This part turns by hand in an acrylic base and carries the flat arm of a demonstration robot. One is needed.

Datum: the turning axis and the floor it bears on.

- The pocket round it is 72 across and 5 deep. The floor supports it only outside 31 mm radius.
- In the floor runs an arc groove on radius 24, 11 wide and 3.5 deep, on the side away from the gripper. Its end centres lie 38.8° and 18.8° either side of the arm's plane at rest. Travel must end after 40° and 20°.
- A shoulder screw comes up the axis, seats on the underside, and has an M3 end 7 mm long, threaded over its last 5.5 mm.
- The arm's tab is 30 wide, 5 thick and 9 long, with R1 at its roots and a notch 11 wide and 6 high in the middle of its end. The 5 is nominal: cast sheet sold as 5 mm is 4.1 to 5.9 thick, so the arm is cut first and measured at the tab. The arm's shoulders rest 11 above the floor.

The gripper, 140 out and up to 139 above the floor, may be pushed with 4 N. The arm must sit without play, yet come out with one hand tool from the rear.

Acetal slides on acrylic without a bush and takes threads, so the foot is one milled piece, 71.7 across and 11 thick. A lug under it, 10 across and 3 high, meets the groove's ends at 40° and 20° and clears its floor by 0.5.

The arm's slot is 30.2 x 5.2 and 9.5 deep, which leaves 1.5 mm below it. That is too little for the M3 screw, so a bridge 7 wide stays in the middle, under the tab's notch, and takes the screw's full 7 mm. Round reliefs at the slot's corners let a square tab seat, and a 45° lead-in clears its root fillets. The slot's width is the tab's thickness plus 0.2, so ARM_T must take the measured thickness before the foot is milled; 5.2 fits only a tab of 5.

Two M4 threads come in from the rear, 18 apart and 3.6 below the top. Set screws in them press the tab against the slot's front wall and take out the play. Beyond 15 mm from the middle the holes are plain, 4.2 wide, so only the inner part is tapped.

The part in build123d (millimetres):

```python
"""Foot. The disc's underside is z = 0, and the arm's slot runs along x."""

from build123d import *

BASE_T = 14
EDGE = 0.4  # broken edges and lead-ins
SCREW_L = 6
SCREW_HEAD_H = 3
M3 = 3
SCREW_THREAD_L = 7
POCKET_D, FOOT_PROUD = 72, 6
FOOT_D = POCKET_D - 0.3  # the pocket's wall guides the foot
FOOT_Z = SCREW_HEAD_H + SCREW_L  # the floor's height above the base's underside, where the screw's head ends flush
POCKET_DEPTH = BASE_T - FOOT_Z
FOOT_T = POCKET_DEPTH + FOOT_PROUD
STOP_D, STOP_H, STOP_R = 10, 3, 24  # a lug of the foot ends the travel
M4 = 4
ARM_T = 5  # nominal; put in the thickness measured at the tab
TAB_W, TAB_L, TAB_ROOT_R = 30, 9, 1  # length and root fillets
SLOT_PLAY, RELIEF_D = 0.2, 2  # play and corner reliefs
SLOT_L, SLOT_W, SLOT_DEPTH = TAB_W + SLOT_PLAY, ARM_T + SLOT_PLAY, TAB_L + 0.5
SLOT_Y = SLOT_PLAY / 2  # all the play lies behind the tab
MOUTH_L, MOUTH_W, MOUTH_R = SLOT_L + 2 * TAB_ROOT_R + SLOT_PLAY, SLOT_W + 2 * EDGE, 1.2  # lead-in, which also clears the root fillets
BRIDGE_W, BRIDGE_SINK = 7, FOOT_T - SCREW_THREAD_L  # left standing in the slot for the shoulder screw's thread
SET_SCREW_PITCH, SET_SCREW_SINK = 18, 3.6
ACCESS_D, SET_THREAD_Y = M4 + 0.2, 15  # a plain hole from the rim, tapped from here to the slot
ON_FLOOR = (Align.CENTER, Align.CENTER, Align.MIN)
SET_SCREWS = [Location((side * SET_SCREW_PITCH / 2, 0, FOOT_T - SET_SCREW_SINK), (-90, 0, 0)) for side in (-1, 1)]  # z points to the rear


def circles(part, radius, z):
    """The part's circular edges of that radius at that height."""
    return [e for e in part.edges().filter_by(GeomType.CIRCLE) if abs(e.radius - radius) < 1e-3 and abs(e.arc_center.Z - z) < 1e-3]


def slot_shape():
    """The arm's slot from above; its corner reliefs lie under the arm's shoulders."""
    with BuildSketch(mode=Mode.PRIVATE) as slot:
        with Locations((0, SLOT_Y)):
            Rectangle(SLOT_L, SLOT_W)
            with GridLocations(SLOT_L, SLOT_W - RELIEF_D, 2, 2):
                Circle(RELIEF_D / 2)
    return slot.sketch


top = Plane.XY.offset(FOOT_T)
with BuildPart() as foot:
    Cylinder(FOOT_D / 2, FOOT_T, align=ON_FLOOR)
    with BuildSketch():  # stop lug
        with Locations((STOP_R, 0)):
            Circle(STOP_D / 2)
    extrude(amount=-STOP_H)
    chamfer(circles(foot, FOOT_D / 2, FOOT_T) + circles(foot, FOOT_D / 2, 0) + circles(foot, STOP_D / 2, -STOP_H), EDGE)
    with BuildSketch(top):
        add(slot_shape())
    extrude(amount=-BRIDGE_SINK, mode=Mode.SUBTRACT)
    with BuildSketch(top) as mortises:  # deeper on both sides of the bridge
        add(slot_shape())
        Rectangle(BRIDGE_W, FOOT_D, mode=Mode.SUBTRACT)
        fillet(mortises.vertices().sort_by(lambda v: abs(v.X))[:4], RELIEF_D / 2)
    extrude(amount=-SLOT_DEPTH, mode=Mode.SUBTRACT)
    with BuildSketch(top):  # lead-in
        with Locations((0, SLOT_Y)):
            RectangleRounded(MOUTH_L, MOUTH_W, MOUTH_R)
    extrude(amount=(SLOT_L - MOUTH_L) / 2, taper=45, mode=Mode.SUBTRACT)
    Hole(M3 / 2)  # for the shoulder screw
    with Locations(*SET_SCREWS):
        Cylinder(M4 / 2, SET_THREAD_Y, align=ON_FLOOR, mode=Mode.SUBTRACT)
        with Locations((0, 0, SET_THREAD_Y)):
            Cylinder(ACCESS_D / 2, FOOT_D / 2, align=ON_FLOOR, mode=Mode.SUBTRACT)

result = foot.part
```
